The elbow housing of our robot arm is open on its left side, and this part closes it against sparks and dust. It comes off for service of the motors and belt inside.

Datum is the elbow axis on the joint face, x forward and z up. The housing's edge runs through (−66, 0), (30, −72), (192, 2), (192, 182), (171, 182) and (−67, 95) mm, with the corner at (171, 182) rounded to 20 mm, and joins a 158 mm disc about the axis. Its rim is 13 mm wide. At the front above z = 85 mm, and at two pads on the top, the housing runs on beyond this line, flush with the joint face. The elbow motor's round end, 68 mm across, stands 16 mm out of the joint face on the axis. Its sockets reach 48 mm forward and stand up to 13.4 mm out. All else but their leads stays below the face.

No load but knocks. 400 a year.

Only the motor needs height, so the cover is a flat flange with one shallow dome. The dome is 23 mm high with a 3.5 mm wall, which leaves 19.5 mm inside and 3.5 mm over the motor's end. About the axis its radius is 64 mm, some 11 mm more inside than the sockets need, so that their leads can turn. From there it runs on, forward and up, to a smaller radius of 34 mm.

At 400 a year I sand-cast it in aluminium A356. A pressed cover would need a large tool, and a folded one would have seams. Casting asks for even walls, so flange and dome are both 3.5 mm, and for draft: 6° on the dome.

The flange follows the housing's edge, 0.5 mm inside it, so that small scatter between two castings does not show as an overhang. Sand castings of this size can scatter by 1 mm and more, and what then overhangs is ground flush before painting. Its joint face is machined flat, and gets sealant against dust, as the screws stand up to 132 mm apart. Nine M4 screws go through 4.5 mm holes into the rim.

The part in CadQuery (millimetres):

```python
"""Elbow cover, about the elbow axis on its joint face: x points forward, y down and z out of the housing. The lists of points below have their second number up, and are flipped."""

import math
import cadquery as cq

CLEAR = {3: 3.4, 4: 4.5, 5: 5.5, 6: 6.6, 8: 9, 10: 11}
STOCK = 3  # how far below the joint face the room is drawn, so that it cuts through the casting's stock


def polar(r, angle):
    return r * math.cos(math.radians(angle)), r * math.sin(math.radians(angle))


def flipped(points):
    return [(x, -y, *rest) for x, y, *rest in points][::-1]


def inset(points, by, least=2):
    """The anticlockwise outline that lies so far inside, with its corner radii."""
    out = []
    for a, b, c in zip(points[-1:] + points[:-1], points, points[1:] + points[:1]):
        u = cq.Vector(b[0] - a[0], b[1] - a[1], 0).normalized()
        v = cq.Vector(c[0] - b[0], c[1] - b[1], 0).normalized()
        corner = cq.Vector(b[0], b[1], 0) + cq.Vector(-u.y - v.y, u.x + v.x, 0) * (by / (1 + u.dot(v)))
        out.append((corner.x, corner.y, *(max(r - math.copysign(1, u.cross(v).z) * by, least) for r in b[2:])))
    return out


ELBOW_R = 80
ELBOW_CHIN = 193
ELBOW_TOP = 183
ELBOW_PLAN = [(-66, 0, 3), (30, -72, 3), (ELBOW_CHIN - 1, 2, 6), (ELBOW_CHIN - 1, ELBOW_TOP - 1, 6), (171, ELBOW_TOP - 1, 20), (-67, 95, 6)]  # with the disc about the elbow axis, the outline that the cover follows
ELBOW_COVER_HOLES = [polar(72.5, a) for a in (160, 215, 270)] + [(105, -29), (185, 7), (185, 90), (180, 174), (55, 132), (-59, 90)]
ELBOW_COVER_DOME = ((0, 0), 64, (75, 62), 34, 23)
COVER_FLANGE, COVER_WALL, COVER_DRAFT = 3.5, 3.5, 6


def outline(points):
    """A sketch through points; the third number rounds that corner."""
    shape = cq.Sketch().polygon([p[:2] for p in points] + [points[0][:2]])
    for x, y, radius in points:
        shape = shape.reset().vertices(cq.selectors.NearestToPointSelector((x, y, 0))).fillet(radius)
    return shape.reset()


def oval(a, ra, b, rb, z):
    """Two circles and their outer tangents, at that height."""
    way = math.degrees(math.atan2(b[1] - a[1], b[0] - a[0]))
    open_by = math.degrees(math.acos((ra - rb) / math.dist(a, b)))

    def at(c, r, angle):
        x, y = polar(r, way + angle)
        return c[0] + x, c[1] + y

    return (
        cq.Workplane("XY", origin=(0, 0, z))
        .moveTo(*at(a, ra, open_by))
        .threePointArc(at(a, ra, 180), at(a, ra, -open_by))
        .lineTo(*at(b, rb, -open_by))
        .threePointArc(at(b, rb, 0), at(b, rb, open_by))
        .close()
        .val()
    )


def elbow_cover_flange(by):
    """The housing's outline on its left side, so far inside."""
    return outline(inset(flipped(ELBOW_PLAN), by, 3)).circle(ELBOW_R - 1 - by).clean()


def cover_dome(edge, wall):
    a, ra, b, rb, height = ELBOW_COVER_DOME
    b = flipped([b])[0]
    slope = math.tan(math.radians(COVER_DRAFT))
    low = -STOCK if wall else 0
    sections = []
    for z in (low, height - wall):
        by = wall + z * slope
        sections.append(oval(a, ra - by, b, rb - by, z))
    dome = cq.Workplane(obj=cq.Solid.makeLoft(sections, True))
    return dome.faces(">Z").edges().fillet(max(edge - wall, 1.5))


def cover_skin(blend):
    """A shallow cast cover that stands on its joint face, with 2 of stock under it."""
    skin = (
        cq.Workplane("XY", origin=(0, 0, -2))
        .placeSketch(elbow_cover_flange(0.5))
        .extrude(2 + COVER_FLANGE, taper=2)
        .union(cover_dome(8, 0))
    )
    flange_face = skin.faces("|Z").faces(">Z[1]").val()
    return skin.newObject(flange_face.innerWires()).edges().fillet(blend)


stock = cq.Workplane("XY").box(1000, 1000, 50, centered=(True, True, False)).translate((0, 0, -50))
bolts = (
    cq.Workplane("XY")
    .pushPoints(flipped(ELBOW_COVER_HOLES))
    .circle(CLEAR[4] / 2)
    .extrude(200, both=True)
)

result = cover_skin(2).cut(cover_dome(8, COVER_WALL)).cut(stock).cut(bolts)
```
